- Closes the rear end of a vacuum generator and lets its exhaust out.
- Datum: centre of the generator's section, z = 0 on the cover's inner face, y up.
- Generator: 120 × 33.5, upper corners R3. Two T-slots open upward at x = ±48.5: mouth 10, lip 3, 17.4 wide inside, 10 deep. Nuts 16.6 wide are slid into them from this end, with the cover on.
- The generator stands on a deck and must seat there first.
- Fixing: countersunk M4 × 30 screws, shared with the front cover, into threads 11 deep at x = ±54, y = −11.25 and 0.75. The gasket is 0.8 thick when fitted.
- Exhaust leaves a silencer room of 68 × 17.5 on the axis. A sponge seal of 75 × 24.5 round it bears on this cover.
- Flow: up to 1,860 Nl/min. 120 a year.

The nuts must pass, so the cover repeats the generator's outline with both T-slots right through it. Their inside corners are R1.6, which a small cutter can make. I mill it from 6061 and anodise it.

The lower edge stays 0.3 mm above the generator's underside, so the cover can't lift the generator off its deck.

A thickness of 20 mm suits the shared screws: 30 − 20 − 0.8 − 0.4 leaves 8.8 mm in an 11 mm thread. The 0.4 is what the heads stand proud: an ISO 14581 head needs a countersink of 9.4 mm to lie flush, and these are 8.6 mm. Nothing bears on the outer face, so they may stay so, and the metal under the lower screws stays 0.9 mm thick instead of 0.5.

Two slots of 31 × 14 mm let the air out. Together they open 784 mm², so 1,860 Nl/min leaves at about 40 m/s. The 5 mm bar between them ties the upper and lower edges together. Round the slots, a flat face remains for the sponge seal.

The model, in FreeCAD:

```python
"""Exhaust cover."""

import math

import FreeCAD as App
import Part
from FreeCAD import Vector

CLEAR_M4 = 4.5
GEN_W = 120
GEN_H = 33.5
GEN_R = 3
SLOT_X, SLOT_MOUTH, SLOT_LIP, SLOT_W, SLOT_SIDE, SLOT_DEEP, SLOT_FLOOR = 48.5, 10, 3, 17.4, 6, 10, 9.4
SLOT_R = 1.6  # inside corners of the covers' slots
COVER_T, COVER_CLEAR = 20, 0.3  # covers and gaskets stay clear of the deck, so that the generator seats there first
COVER_SCREW_X = 54
COVER_SCREW_LOW = 5.5
COVER_SCREW_PITCH = 12
COVER_SINK = 8.6
COVER_SCREWS = [(s * COVER_SCREW_X, COVER_SCREW_LOW - GEN_H / 2 + k * COVER_SCREW_PITCH) for s in (-1, 1) for k in (0, 1)]
EXHAUST_X, EXHAUST_W, EXHAUST_H = 18, 31, 14


def bored(top, d, depth, mouth=0):
    """A flat-bottomed or through hole, with a chamfer at its mouth."""
    hole = Part.makeCylinder(d / 2, depth, top - Vector(0, 0, depth))
    if mouth:
        sink = Part.makeCone(d / 2 - 0.1, d / 2 + mouth, mouth + 0.1, top - Vector(0, 0, mouth + 0.1))
        hole = hole.fuse(sink)
    return hole


def generator_corners(inside, clear=0):
    """The corners of the generator's section with its two T-slots, counter-clockwise: x, y, radius."""
    top, edge = GEN_H / 2, 0.5
    slot = [(SLOT_MOUTH / 2, 0, edge), (SLOT_MOUTH / 2, SLOT_LIP, edge), (SLOT_W / 2, SLOT_LIP, inside), (SLOT_W / 2, SLOT_SIDE, inside), (SLOT_FLOOR / 2, SLOT_DEEP, inside)]
    slot += [(-x, down, r) for x, down, r in slot[::-1]]
    right = [(GEN_W / 2, clear - top, edge), (GEN_W / 2, top, GEN_R), *[(SLOT_X + x, top - down, r) for x, down, r in slot]]
    return right + [(-x, y, r) for x, y, r in right[::-1]]


def rounded_outline(corners):
    """A face from x, y, radius corners."""
    points = [Vector(x, y, 0) for x, y, r in corners]
    arcs = []
    for i, (x, y, r) in enumerate(corners):
        corner = points[i]
        back = (points[i - 1] - corner).normalize()
        ahead = (points[(i + 1) % len(points)] - corner).normalize()
        half = back.getAngle(ahead) / 2
        reach = r / math.tan(half)
        middle = corner + (back + ahead).normalize() * (r / math.sin(half) - r)
        arcs.append((corner + back * reach, middle, corner + ahead * reach))
    edges = []
    for i, (start, middle, end) in enumerate(arcs):
        edges.append(Part.Arc(start, middle, end).toShape())
        edges.append(Part.LineSegment(end, arcs[(i + 1) % len(arcs)][0]).toShape())
    return Part.Face(Part.Wire(edges))


def exhaust_slot(x):
    """A round-ended port through the cover, centred on x."""
    r = EXHAUST_H / 2
    half = EXHAUST_W / 2 - r
    wire = Part.Wire([
        Part.LineSegment(Vector(x - half, -r, 0), Vector(x + half, -r, 0)).toShape(),
        Part.Arc(Vector(x + half, -r, 0), Vector(x + half + r, 0, 0), Vector(x + half, r, 0)).toShape(),
        Part.LineSegment(Vector(x + half, r, 0), Vector(x - half, r, 0)).toShape(),
        Part.Arc(Vector(x - half, r, 0), Vector(x - half - r, 0, 0), Vector(x - half, -r, 0)).toShape(),
    ])
    return Part.Face(wire).extrude(Vector(0, 0, COVER_T))


def cover_screw_holes():
    return [bored(Vector(x, y, COVER_T), CLEAR_M4, COVER_T, (COVER_SINK - CLEAR_M4) / 2) for x, y in COVER_SCREWS]


cover = rounded_outline(generator_corners(SLOT_R, COVER_CLEAR)).extrude(Vector(0, 0, COVER_T))
cover = cover.cut([exhaust_slot(-EXHAUST_X), exhaust_slot(EXHAUST_X)] + cover_screw_holes())

result = cover
Part.show(result)
```
